Needed: 5,000 cover bands a year, in lengths to order, to keep dust out of the 6 mm slot along an air cylinder's barrel.

- The barrel is 818 mm long. Its top has a bed for the band, 14.4 mm wide and 0.3 mm deep, and wiper lips on the carriage pass over it, so nothing may stand proud.
- Magnetic strips in the bed hold the band down.
- The moving carriage lifts the band 6 mm over a 48 mm run and lays it back, on arcs of 97.5 mm radius, at up to 2 m/s. Every stroke repeats this.
- Beyond each barrel end, two M4 set screws, 3.5 and 11 mm from it, clamp the band on a steel block 13.5 mm long.
- Indoors, −10 to +60 °C.

The band must be springy, resist rust and be drawn to a magnet. Hard-rolled 301 stainless does all three, since cold rolling makes it magnetic.

It is plain strip, 14 mm wide and 0.3 mm thick. That fills the bed flush and leaves 0.2 mm a side. On the carriage's arcs the bending stress is 193,000 × 0.3 / (2 × 97.5) = 300 MPa. This is far below the strength of hard strip, so the band springs back flat after each pass.

It is cut flat, with no formed bends and no holes: the carriage gives it its hump. Each end runs 13 mm past the barrel, far enough for both set screws to press on it, and stops 0.5 mm short of the block's end. Another stroke needs only another cut length.

CAD program (build123d, mm):

```python
"""Outer band. Drawn as it lies, lifted over the web, which joins the carriage (here the driver) to the piston through the slot.
x = 0 is the driver's middle, drawn 26 mm to the -x side of the barrel's middle; z = 0 is the bore's axis, 28.2 mm below the bed's floor."""

import math
from build123d import *

STROKE = 580
LENGTH = STROKE + 300
AXIS_HEIGHT = 35  # bore axis above the underside of the cylinder's end caps
DRIVER_X = -26
CAP_L = 31
CAP_W = 64
CENTRE_Z = CAP_W / 2 - AXIS_HEIGHT  # middle of the barrel's square section, from the bore's axis
BARREL_L = LENGTH - 2 * CAP_L
BARREL_W = 63
TOP_Z = CENTRE_Z + BARREL_W / 2
RECESS_DEPTH = 0.3
OUTER_END = 13
OUTER_L = BARREL_L + 2 * OUTER_END  # from end to end as it lies; the hump takes up 1 mm more, so the strip is cut 845 long
OUTER_W, OUTER_T, OUTER_LIFT = 14, 0.3, 6
OUTER_Z = TOP_Z - RECESS_DEPTH
RAMP_IN, RAMP_OUT = 35, 83  # the band leaves its bed between these, from the driver's middle


def ramp_arcs(rise):
    """Radius and angle of the two equal arcs on which a band leaves its seat."""
    run = RAMP_OUT - RAMP_IN
    return (run**2 + rise**2) / (4 * abs(rise)), 2 * math.degrees(math.atan2(abs(rise), run))


def band_line(z, seat_z, rise, start, end):
    """The layer at height z of a band that is seated at seat_z and moved by rise at the web; (x, z) from start to end."""
    radius, angle = ramp_arcs(rise)
    way = math.copysign(1, rise)
    off = way * (z - seat_z)
    with BuildLine() as line:
        if start < RAMP_IN:
            Line((start, z + rise), (RAMP_IN, z + rise))
        bend = JernArc((RAMP_IN, z + rise), (1, 0), radius + off, -way * angle)
        if end > (RAMP_IN + RAMP_OUT) / 2:
            bend = JernArc(bend @ 1, bend % 1, radius - off, way * angle)
        if end > RAMP_OUT:
            Line(bend @ 1, (end, z))
    return line.wire()


def band_path(z, seat_z, rise, length):
    """The whole path of a band's layer at height z, as (x, z), from end to end."""
    right = band_line(z, seat_z, rise, RAMP_IN, length / 2 - DRIVER_X)
    left = band_line(z, seat_z, rise, RAMP_IN, length / 2 + DRIVER_X).mirror(Plane.YZ)
    middle = Edge.make_line((-RAMP_IN, z + rise), (RAMP_IN, z + rise))
    return Wire([*left.edges(), middle, *right.edges()])


path = Plane.XZ * band_path(OUTER_Z, OUTER_Z, OUTER_LIFT, OUTER_L)
with BuildPart() as band:
    with BuildSketch(Plane.YZ.offset(-OUTER_L / 2 - DRIVER_X)):
        with Locations((0, OUTER_Z + OUTER_T / 2)):
            Rectangle(OUTER_W, OUTER_T)
    sweep(path=path)

result = band.part
```
